A satellite's tape boom is stored in a tall cassette, and this is the foot that bolts it to the hull.

- Datum: centre of the hull's flat round face, 266 mm across, z away from it. It has four M6 holes at x = ±70, y = ±78.
- Two upright side plates, 8 mm thick, are centred on y = ±62 and start at z = 12. Each has M4 holes in its lower edge at x = -52, -30, 20 and 42.
- Connectors and a fill valve stand on the hull from x = 87 outward.
- The side plates are joined to the foot before it goes on the hull. The M6 screws are then driven from outside the plates.
- Launch load: about 250 N m of tipping, in any direction.
- Four a year.

The foot has to turn tipping into pull on four screws without flexing. I use 12 mm 6061 plate. Tipping across the side plates puts 250 / 0.124 = 2.0 kN on each plate. With 16 mm between the plate's centre and the M6 screws, the base bends at only about 10 MPa, with the row of screw holes taken off. Tipping on the diagonal loads an M6 most: 125 x √(1/0.14² + 1/0.156²) = 1.2 kN.

The outline is 164 x 180 mm, which puts 12 mm of metal round each M6 centre and ends 5 mm short of the fill valve. The corners have a 12 mm radius.

The M4 screws come up from below. Their holes are countersunk so that the heads lie flush and the base sits flat on the hull. All the other work is an outline and straight holes, so laser cutting and a drill jig are enough.

The model, in build123d:

```python
"""Cassette base."""

from collections import defaultdict, namedtuple
from build123d import *

Connector = namedtuple("Connector", "wall flats coupling d length tail high reach")
M12, M23 = Connector(16, 20, 12, 18, 36, 10, 18, 26), Connector(25, 30, 23, 27, 56, 21, 30, 44)
PORT_PITCH = 1.5
BASE, BASE_T, BASE_PITCH, BASE_SCREWS_X = (164, 180), 12, (140, 156), (-52, -30, 20, 42)
SIDE_Y = 58
SIDE_T = 8
PITCH = {2: 0.4, 3: 0.5, 4: 0.7, 5: 0.8, 6: 1, 8: 1.25, 10: 1.5, 12: 1.75, M12.wall: PORT_PITCH, M23.wall: PORT_PITCH}
CLEAR = {2: 2.4, 3: 3.4, 4: 4.5, 5: 5.5, 6: 6.6, 8: 9}
Z = Vector(0, 0, 1)


def corners(dx, dy, z=0):
    return [Vector(i * dx / 2, j * dy / 2, z) for i, j in ((1, 1), (-1, 1), (-1, -1), (1, -1))]


def toward(point, direction):
    """A frame at the point whose Z is the direction."""
    return Plane(point, z_dir=direction).location


Bore = namedtuple("Bore", "at along d depth kind blind sink pitch", defaults=("drill", False, 0, 0))


def bores(points, along, *size, **words):
    return [Bore(Vector(p), Vector(along), *size, **words) for p in points]


def drilled(bore):
    """Diameter and depth of the drill that opens the hole."""
    if bore.kind == "tap":
        return round(bore.d - (bore.pitch or PITCH[bore.d]), 2), bore.depth + 2.5 * PITCH[bore.d] * bore.blind
    return bore.d, bore.depth


def drill(table):
    """Cuts a table of holes into the piece that is being built."""
    alike = defaultdict(list)
    for bore in table:
        alike[bore[2:]].append(bore)
    for group in alike.values():
        bore, (pilot, deep) = group[0], drilled(group[0])
        r, lead = bore.d / 2, max(bore.sink - bore.d, 0) / 2
        side = [(0, -1), *([(r + lead + 1, -1), (r, lead)] if lead else [(r, -1)]), (r, bore.depth)]
        side += [(pilot / 2, bore.depth), (pilot / 2, deep)] if deep > bore.depth else []
        side += [(0, deep + 0.3 * pilot * (bore.blind and bore.kind != "flat"))]
        cutter = Solid.revolve(Face(Wire.make_polygon([(x, 0, z) for x, z in side])), 360, Axis.Z)
        with Locations(*[toward(b.at, b.along) for b in group]):
            add(cutter, mode=Mode.SUBTRACT)


BASE_SCREWS = corners(*BASE_PITCH)
SIDE_MID_Y = SIDE_Y + SIDE_T / 2
BASE_HOLES = [*bores([p + Z * BASE_T for p in BASE_SCREWS], -Z, CLEAR[6], BASE_T), *bores([(x, k * SIDE_MID_Y, 0) for x in BASE_SCREWS_X for k in (1, -1)], Z, CLEAR[4], BASE_T, sink=9.1)]

with BuildPart() as base:
    with BuildSketch():
        RectangleRounded(*BASE, 12)
    extrude(amount=BASE_T)
    drill(BASE_HOLES)

result = base.part
```
